A 32 mm air cylinder needs a closure at its back end, 3,000 a year.

Take the outer wall of the retaining ring's groove as datum and measure inward. The ring, 1.5 mm thick, lies against that wall. The closure sits beneath it in a 34.05 mm bore, on a shoulder at 5.7 mm where the bore narrows to 32.8 mm. It must be able to sink 0.2 mm while the ring goes in.

The load is either air at 0.6 MPa from inside, or the piston, which stops against the middle of the inner face with 436 N on a boss 16 mm across. It must not leak. A 31.5 × 1.5 nitrile O-ring is in stock for it. Nothing may stand out past the ring, because a spigot comes down there.

From datum to shoulder there are 5.7 mm. The ring takes 1.5 and the float 0.2, which leaves a disc 4 mm thick.

The piston's stop is the worse load. In a disc held at its rim it gives about 2 × 3 × 436 / (2π × 4²) = 26 MPa, which 6061-T6 carries easily.

The disc is 33.93 mm across, 0.12 under the bore, so it drops in by hand and takes its coat. The O-ring lies in a groove at mid-thickness, 2 mm wide and 31.6 mm across at its root. The radial gap is 1.2 mm, so the 1.5 mm cord is squeezed by about 20 %. The seal is radial, so it holds wherever the disc floats.

Both rims are chamfered 0.3 mm. The disc is the same on both faces, so it can't go in the wrong way round. It is turned from bar, parted off, faced and hard anodised.

CAD program (build123d, mm):

```python
"""Cap. Closes the bore, between its shoulder and the retaining ring.

Z counts outward from the inner face, which lies 5.5 mm in from the datum when the cap is against the ring.
"""

from build123d import *

EDGE = 0.3
RECESS_D = 34.05
CAP_T, CAP_PLAY = 4, 0.12
CAP_GLAND = (31.6, 2)

with BuildPart() as cap:
    with BuildSketch(Plane.XZ) as half:
        Rectangle((RECESS_D - CAP_PLAY) / 2, CAP_T, align=(Align.MIN, Align.MIN))
        chamfer(half.vertices().group_by(Axis.X)[-1], EDGE)
        with Locations((CAP_GLAND[0] / 2, CAP_T / 2)):
            Rectangle(RECESS_D, CAP_GLAND[1], align=(Align.MIN, Align.CENTER), mode=Mode.SUBTRACT)
    revolve(axis=Axis.Z)

result = cap.part
```
